A saddle slides sideways along a frame and carries a boom with a pallet far out in front. Its rollers stop it tipping forward. They need a track along the frame's top beam and the same along the bottom beam.

Taking the outer face of a beam as zero, and counting outward:
- The beam is 100 mm wide and 1,600 mm long.
- Two rollers, 72 mm in diameter and 29 mm wide, run on upright axes from 29 to 58 mm. They stand 58 mm either side of the saddle's middle, which travels 700 mm each way, to buffers that give another 25 mm.
- The saddle's plate passes at 60 mm.
- Roller axes adjust by 1 mm either way, about a line 1 mm off the beam's middle.

With the forks to the front each roller presses sideways with 15 kN: against the front at the top, against the back at the bottom. The track may be oiled. Two per machine, 80 a year.

A roller that may push either way needs a wall on both sides, so the track is a U with the rollers inside. Heavy channel of the kind used in lift-truck masts has that form, and it only needs sawing to 1,600 mm and welding to the beam.

The section is 110 × 55 mm with 18 mm walls. Inside it is 74 mm wide, 2 mm more than a roller, so a roller touches one wall and runs free of the other. The eccentrics take up the play. At 55 mm high it passes 5 mm under the saddle's plate.

The wall bends as a short cantilever. The roller's 15 kN acts 26 mm above the web. Spread over 52 mm of length, that is 139 MPa in the 18 mm wall. At the end of the stroke 42 mm of channel remains beyond the outer roller's axis, more than the 26 mm that the spread needs. With the buffers fully squeezed only 17 mm remains, so the load spreads over 43 mm and the stress rises to 168 MPa. S355 of this thickness yields at 345 MPa, so the ends hold too.

S355 welds easily but isn't hardened. The running faces stay bare and oiled, and their wear has to be watched.

The model, in FreeCAD:

```python
"""Roller channel."""

import FreeCAD as App
import Part
from FreeCAD import Vector

FRAME_W = 1600
CHANNEL_W = 110
CHANNEL_H = 55
CHANNEL_WALL = 18


def channel_section(w, h, wall):
    x = -FRAME_W / 2
    points = [
        Vector(x, w / 2, 0),
        Vector(x, w / 2, h),
        Vector(x, w / 2 - wall, h),
        Vector(x, w / 2 - wall, wall),
        Vector(x, -w / 2 + wall, wall),
        Vector(x, -w / 2 + wall, h),
        Vector(x, -w / 2, h),
        Vector(x, -w / 2, 0),
    ]
    return Part.Face(Part.makePolygon(points + points[:1]))


channel = channel_section(CHANNEL_W, CHANNEL_H, CHANNEL_WALL).extrude(Vector(FRAME_W, 0, 0))

result = channel
Part.show(result)
```
